A clamping lever outside a rotary axis presses on a brake jaw inside it. The part wanted carries that thrust through the body's wall and keeps coolant out.

Distances are from the spindle's middle plane, outward along the lever's M6 stud, which passes through the part. The jaw's seat is at 15: a slot 11.5 wide, beside which the jaw reaches out to 26. The lever's flat face, 10 across, should rest at 37. The body's bore is 14 across, starts at about 23 on the stud's axis (26.5 at its lower edge, as the wall curves round the jaw), and stays cylindrical up to 36; further out it opens to 15.

The thrust is 1.3 kN, at most 2 kN. The jaw tilts by about a quarter of a degree either way and shifts 0.2 along the stud, and the part goes with it. The lever turns against the outer end under load. It is a single piece.

Because the lever turns on its end under load, the sleeve is brass C360, which runs well against steel and turns easily from rod. It is 22 long, from the jaw's seat to the lever's face.

Its bore of 7 clears the stud. The nose, 11 across and 12 long, fits the jaw's slot. The rest is 13.6 across, which leaves 0.2 all round in the body's bore, enough for the sleeve to tilt with the jaw without jamming.

An O-ring 10 × 2 closes that gap. Its groove is 10.5 across and 2.7 wide, 16 from the nose's end, so the ring sits at about 32, well inside the cylindrical part of the bore. The space is (14 − 10.5) / 2 = 1.75, so the 2 mm cord is squeezed by an eighth.

The groove is also the thinnest place: 48 mm² of brass, or 42 MPa at 2 kN.

The part in build123d (millimetres):

```python
"""Brake sleeve. Passes the lever's thrust through the body's wall; z = 0 lies on the jaw's seat, 15 from the spindle's middle plane, and z runs outward."""

from build123d import *

SLEEVE_D = 13.6
SLEEVE_BORE = 7
SLEEVE_NOSE_D = 11
SLEEVE_NOSE_L = 12
SLEEVE_L = 22
SLEEVE_GROOVE_D = 10.5
SLEEVE_GROOVE_W = 2.7
SLEEVE_GROOVE_Z = 16


def half_section(*points):
    """The section of a turned piece, from (diameter, z) points."""
    with BuildSketch(Plane.XZ) as section:
        Polygon(*[(d / 2, z) for d, z in points], align=None)
    return section.sketch


def sleeve_profile():
    c, groove_end = 0.3, SLEEVE_GROOVE_Z + SLEEVE_GROOVE_W
    return [(SLEEVE_NOSE_D - 2 * c, 0), (SLEEVE_NOSE_D, c), (SLEEVE_NOSE_D, SLEEVE_NOSE_L), (SLEEVE_D - 2 * c, SLEEVE_NOSE_L), (SLEEVE_D, SLEEVE_NOSE_L + c), (SLEEVE_D, SLEEVE_GROOVE_Z),
            (SLEEVE_GROOVE_D, SLEEVE_GROOVE_Z), (SLEEVE_GROOVE_D, groove_end), (SLEEVE_D, groove_end), (SLEEVE_D, SLEEVE_L - c), (SLEEVE_D - 2 * c, SLEEVE_L)]


with BuildPart() as sleeve:
    revolve(half_section((SLEEVE_BORE, 0), *sleeve_profile(), (SLEEVE_BORE, SLEEVE_L)), Axis.Z)

result = sleeve.part
```
